A robot vacuum's roller is driven from its left end. This case carries the gears and the motor, and shuts the roller's tunnel. Sizes in mm: rearward of the roller's axis, up from the floor; depth counts outward from the tunnel's end.

- Roller axis 0, 18. Its drive hub, 12 across, runs in a sealed bearing 12 x 18 x 4.
- Tunnel: 40 bore, 44 outside, with screw holes at ±24.3, 18. A tooth in its end, 3 wide and 1.6 deep, stands behind the lower gear pin.
- Motor inboard at -20, 48.5: boss 10, two M2.5 at 16 pitch.
- Gears on 2 x 16 pins at (-4.5, 46.6) and (6.3, 35.8), tip radii 12.4 and 11.2; output gear 8.9. They fill depths 2.2 to 12.8, under a cover.
- Chassis floor 14.5 up, open within 14 of the axis.
- Roller 1,250 rpm, first pin's gear 2,250 rpm; 0.2 N m at a jam.
- Hair winds in from the tunnel. 30,000 a year.

Hair is what kills this bearing, so the wall in front of it matters most. A 1 mm lip leaves only about 0.3 mm round the turning hub. Behind the lip, a 0.4 mm recess keeps it off the seal and the inner ring, so it touches only the outer ring.

The case is one moulding: a 2 mm plate, round where it closes the tunnel, and a 1.7 mm wall about the gears, 13 mm deep in all. I choose acetal because gear hubs turn on its raised lands at up to 2,250 rpm, and it slides well and stands grease.

Both pins are pressed through the plate, and their outer ends reach the cover. At a jam each mesh on the idler carries 0.2 / 0.0081 = 25 N. A cap behind the upper pin shuts it in; the lower one comes out inside the tunnel's bore, where the tunnel's tooth backs it.

Two lugs meet the tunnel's screws. The round plate stops 0.2 mm above the chassis floor; only the gears' chamber dips into the opening.

CAD program (FreeCAD, mm):

```python
"""Roller gear case."""

import math
import FreeCAD as App
import Part
from FreeCAD import Vector

THICK, WALL, THIN = 2.5, 2, 1.7
DRAFT = 1
FINE = 0.6
SMALL_COVE = 0.7
PRESS = 0.99  # a plastic seat is this much of the pin that is pressed into it
TIGHT, PLAY = 0.1, 0.1  # on the diameter: grip of barbs and bearings, running fit
LEAD_IN = 0.3
LAND = 0.2
SMALL_BOSS, SMALL_PILOT, SMALL_CLEAR = 4.8, 1.75, 2.5  # for 2.2 tapping screws
PIN = 2
SIDES = (1, -1)
TOP = 68
SHELL = 56
BELLY = TOP - SHELL
FLOOR = BELLY + THICK
ROLLER_Z = 18
TUNNEL_R = 20
TUNNEL_LUG = 24.3
BEARING, BEARING_Z = (12, 18, 4), 1.4  # ball bearing 6701
ROLLER_STAGES, ROLLER_OUTPUT = [(0.6, 12, 40), (0.6, 15, 36)], 27
ROLLER_MOTOR, ROLLER_CASE_RIM, ROLLER_SCREWS = (-20, 48.5), 13, [(-17, 31), (12, 52)]  # as seen from the left
MOTOR_385 = dict(d=27.7, length=37.8, boss=10, shaft=2.3, reach=8, pitch=16, thread=2.5)
GATE_RELIEF = 0.4


def polar(r, angle, at=(0, 0)):
    return at[0] + r * math.cos(math.radians(angle)), at[1] + r * math.sin(math.radians(angle))


def bearing(a, b):
    return math.degrees(math.atan2(b[1] - a[1], b[0] - a[0]))


def meet(a, ra, b, rb):
    """The point ra from a and rb from b, to the left of the line from a to b."""
    d = math.dist(a, b)
    return polar(ra, bearing(a, b) + math.degrees(math.acos((ra**2 + d**2 - rb**2) / (2 * ra * d))), a)


def centres(stage):
    module, pinion, wheel = stage
    return module * (pinion + wheel) / 2


ROLLER_AXIS = (0, ROLLER_Z)
ROLLER_IDLING = (ROLLER_STAGES[1][0], ROLLER_STAGES[1][2], ROLLER_OUTPUT)
ROLLER_PIN = polar(centres(ROLLER_STAGES[0]), -7, ROLLER_MOTOR)
IDLER_PIN = meet(ROLLER_PIN, centres(ROLLER_STAGES[1]), ROLLER_AXIS, centres(ROLLER_IDLING))
ROLLER_MOTOR_TURN = bearing(ROLLER_MOTOR, ROLLER_PIN) + 90


def pegs(spots, d, z0, z1, draft=DRAFT):
    """Round bosses or cores, d across at z0, that narrow by their draft toward z1."""
    height = abs(z1 - z0)
    end = d / 2 - height * math.tan(math.radians(draft))
    way = Vector(0, 0, math.copysign(1, z1 - z0))
    return [Part.makeCone(d / 2, end, height, Vector(x, y, z0), way) for x, y in spots]


def bores(spots, d, z0, z1):
    return [Part.makeCylinder(d / 2, abs(z1 - z0), Vector(x, y, min(z0, z1))) for x, y in spots]


def seats(part, spots, d, mouth, end):
    """Straight holes for pins, shafts and bushes, with a lead-in at their mouth."""
    part = part.cut(bores(spots, d, mouth, end))
    return part.cut(pegs(spots, d + 2 * LEAD_IN, mouth, mouth + math.copysign(LEAD_IN + 0.1, end - mouth), 45))


def pilots(spots, d, mouth, end):
    """Holes for tapping screws, drafted from their mouth."""
    return pegs(spots, d, mouth, end, FINE)


def band(circles, inset=0, z=0):
    """The outline of a band laid round circles (centre, radius), listed anticlockwise."""
    ring = [(c, r - inset) for c, r in circles]
    ways = [bearing(a, b) - math.degrees(math.acos((ra - rb) / math.dist(a, b))) for (a, ra), (b, rb) in zip(ring, ring[1:] + ring[:1])]
    edges = []
    for k, (centre, r) in enumerate(ring):
        after, r_after = ring[(k + 1) % len(ring)]
        start = ways[k - 1]
        edges.append(Part.makeCircle(r, Vector(*centre, z), Vector(0, 0, 1), start, start + (ways[k] - start) % 360))
        edges.append(Part.makeLine(Vector(*polar(r, ways[k], centre), z), Vector(*polar(r_after, ways[k], after), z)))
    return Part.Wire(edges)


def wall(circles, thickness, z0, z1, angle=DRAFT):
    """A wall between two outlines at z0, that thins by its draft toward z1."""
    lean = (z1 - z0) * math.tan(math.radians(angle))
    outer = Part.makeLoft([band(circles, 0, z0), band(circles, lean, z1)], True, True)
    inner = Part.makeLoft([band(circles, thickness, z0), band(circles, thickness - lean, z1)], True, True)
    return outer.cut(inner)


def slot(at, length, width, height):
    """A plate with round ends, length between their centres."""
    x, y = at
    a, r = length / 2, width / 2
    outline = Part.Wire([
        Part.makeLine(Vector(x - a, y - r, 0), Vector(x + a, y - r, 0)),
        Part.Arc(Vector(x + a, y - r, 0), Vector(x + a + r, y, 0), Vector(x + a, y + r, 0)).toShape(),
        Part.makeLine(Vector(x + a, y + r, 0), Vector(x - a, y + r, 0)),
        Part.Arc(Vector(x - a, y + r, 0), Vector(x - a - r, y, 0), Vector(x - a, y - r, 0)).toShape(),
    ])
    return Part.Face(outline).extrude(Vector(0, 0, height))


PIN_GATE = 3.6
GATE_LUG = 1.8


def gate_rings(spots, land, gate, face, way):
    """Shallow grooves round the gears' lands, in which their gates run."""
    end = face + way * GATE_RELIEF
    outer = bores(spots, 2 * (gate + GATE_LUG / 2 + 0.3), face, end)
    inner = bores(spots, land, face, end)
    return [a.cut(b) for a, b in zip(outer, inner)]


def motor_seat(motor, at, turn, z0, z1):
    """Pilot hole and screw holes for a motor's face."""
    screws = [polar(s * motor["pitch"] / 2, turn, at) for s in SIDES]
    return bores([at], motor["boss"] + PLAY, z0, z1) + bores(screws, motor["thread"] + 0.3, z0, z1)


ROLLER_BAND = [(ROLLER_AXIS, 11.1), (IDLER_PIN, 13.5), (ROLLER_SCREWS[1], 3.6), (ROLLER_PIN, 14.7), (ROLLER_MOTOR, 14.2)]
BEARING_END = BEARING_Z + BEARING[2]

# it also closes the tunnel's end
case = Part.makeCylinder(TUNNEL_R + WALL, WALL, Vector(*ROLLER_AXIS, 0))
case = case.fuse(slot(ROLLER_AXIS, 2 * TUNNEL_LUG, 6, WALL))
case = case.cut(Part.makeBox(100, 2 * (FLOOR + 0.2), WALL, Vector(-50, -(FLOOR + 0.2), 0)))
case = case.fuse(Part.Face(band(ROLLER_BAND)).extrude(Vector(0, 0, WALL))).removeSplitter()
case = case.fuse(wall(ROLLER_BAND, THIN, WALL, ROLLER_CASE_RIM)).removeSplitter()
level_faces = [f for f in case.Faces if abs(f.BoundBox.ZMin - WALL) < 0.001 and abs(f.BoundBox.ZMax - WALL) < 0.001]
case = case.makeFillet(SMALL_COVE, max(level_faces, key=lambda f: f.Area).Edges)
case = case.multiFuse(pegs(ROLLER_SCREWS, SMALL_BOSS, WALL, ROLLER_CASE_RIM)).removeSplitter()
case = case.cut(pilots(ROLLER_SCREWS, SMALL_PILOT, ROLLER_CASE_RIM, WALL + 1))
# seat of the sealed bearing; the lip before it keeps hair off the seal, and touches only the outer ring
case = case.multiFuse(pegs([ROLLER_AXIS], BEARING[1] + 3.6, WALL, BEARING_END)).removeSplitter()
case = seats(case, [ROLLER_AXIS], BEARING[1] - TIGHT + 0.02, BEARING_END, BEARING_Z)
case = case.cut(bores([ROLLER_AXIS], BEARING[1] - 2, BEARING_Z - 0.4, BEARING_Z))
case = case.cut(bores([ROLLER_AXIS], BEARING[0] + 0.6, 0, BEARING_Z))
case = case.multiFuse(pegs([ROLLER_PIN], PIN + 1.2, 0, -0.9))  # cap that shuts the pin in
case = case.multiFuse(pegs([ROLLER_PIN, IDLER_PIN], PIN + 2.4, WALL, WALL + LAND)).removeSplitter()
case = case.cut(gate_rings([ROLLER_PIN], PIN + 2.4, PIN_GATE, WALL, -1))
case = seats(case, [ROLLER_PIN, IDLER_PIN], PIN * PRESS, WALL + LAND, 0)
case = case.cut(bores([(s * TUNNEL_LUG, ROLLER_Z) for s in SIDES], SMALL_CLEAR, 0, WALL))
case = case.cut(motor_seat(MOTOR_385, ROLLER_MOTOR, ROLLER_MOTOR_TURN, 0, WALL))

result = case.removeSplitter()
Part.show(result)
```
